A frame of vacuum cups turns about its middle on a hub, and this part joins the two. Positions are from the turning axis. The hub offers a 214 mm flange, a 170 mm spigot that passes forward through the joint, and six M8 threads on a 194 mm circle, the first at 30° from level. The frame's rear face has two upright steel tubes, 45 mm square, 125 mm to each side, and two level ones whose near edges are 127.5 up and down. Behind these, cup arms begin at 130.5. The load is a 200 kg pane, upright or hanging flat beneath, and up to 400 N m from gripping it off centre. The frame must come off the hub for service. 200 a year.

The plate is welded to the frame and screwed to the hub, so the frame comes off with six screws, once the vacuum manifold in front of the hub is off. It is 5 mm S235, laser-cut.

Its 260 mm width laps each upright tube by 27.5 mm and leaves 17.5 mm of tube beside it for the fillet weld. Its 249 mm height stops 3 mm short of the level tubes and 6 short of the cup arms.

The 170.5 mm opening sits on the spigot, which centres the frame and carries the weight of an upright pane. The six 9 mm holes clear M8 screws, whose heads stay 12 mm inside the tubes.

A flat pane gripped off centre bends the plate most: about 2 kN from the 400 N m and 1 kN from the weight on one side, which pull the tube away from the plate. With a weld at the plate's outer edge alone, the 400 N m give only 1.5 kN, as these welds are 260 mm apart, but the lever is the 46 mm from screws to weld. That is 115 N m on the 202 × 5 mm that opening and holes leave at the screws, or 137 MPa, 1.7 times under the yield of S235, but it pries at the weld's root, where a one-sided fillet is weak. So each upright tube must also be welded to the plate along its inner side, from the front. That leaves 18 mm from screws to tube, 54 N m and 64 MPa, so mild steel is enough.

The model, in build123d:

```python
"""Hub plate."""

import math
from build123d import *

SQUARE = (45, 45, 2)  # the frame's tubes: wide, high, wall
HUB_PCD = 194
HUB_SPIGOT = 170
HUB_PLATE_T = 5
RAIL_UP = 150
RUNGS = (-360, -125, 125, 360)


def sin(angle):
    return math.sin(math.radians(angle))


def cos(angle):
    return math.cos(math.radians(angle))


def polar(radius, angle, centre=(0, 0)):
    return centre[0] + radius * cos(angle), centre[1] + radius * sin(angle)


def heading(a, b):
    return math.degrees(math.atan2(b[1] - a[1], b[0] - a[0]))


def bolt_circle(pcd, count, start=0):
    return [polar(pcd / 2, start + 360 * k / count) for k in range(count)]


ARM_ROOT = RAIL_UP - SQUARE[0] / 2 + 3


def belt(*corners):
    """An outline drawn anticlockwise round points (x, y) and circles (x, y, r); a negative r is a hollow."""
    wheels = [(c[0], c[1], c[2] if len(c) > 2 else 0) for c in corners]
    runs = []
    for a, b in zip(wheels, wheels[1:] + wheels[:1]):
        out = heading(a, b) - 90 - math.degrees(math.asin((b[2] - a[2]) / math.dist(a[:2], b[:2])))
        runs.append((polar(a[2], out, a), polar(b[2], out, b), out))
    with BuildSketch() as outline:
        with BuildLine():
            for wheel, before, after in zip(wheels, runs[-1:] + runs, runs):
                turn = (after[2] - before[2]) % 360 if wheel[2] > 0 else -((before[2] - after[2]) % 360)
                if wheel[2]:
                    ThreePointArc(before[1], polar(wheel[2], before[2] + turn / 2, wheel), after[0])
                Line(after[0], after[1])
        make_face()
    return outline.sketch


def panel(x0, x1, y0, y1, r=3):
    return belt((x0 + r, y0 + r, r), (x1 - r, y0 + r, r), (x1 - r, y1 - r, r), (x0 + r, y1 - r, r))


def holes(d, *places):
    """Holes right through, along Z."""
    with Locations(*places):
        Hole(d / 2)


with BuildPart() as plate:
    extrude(panel(RUNGS[1] - 5, RUNGS[2] + 5, 6 - ARM_ROOT, ARM_ROOT - 6, 8), HUB_PLATE_T)
    holes(HUB_SPIGOT + 0.5, (0, 0))
    holes(9, *bolt_circle(HUB_PCD, 6, 30))

result = plate.part
```
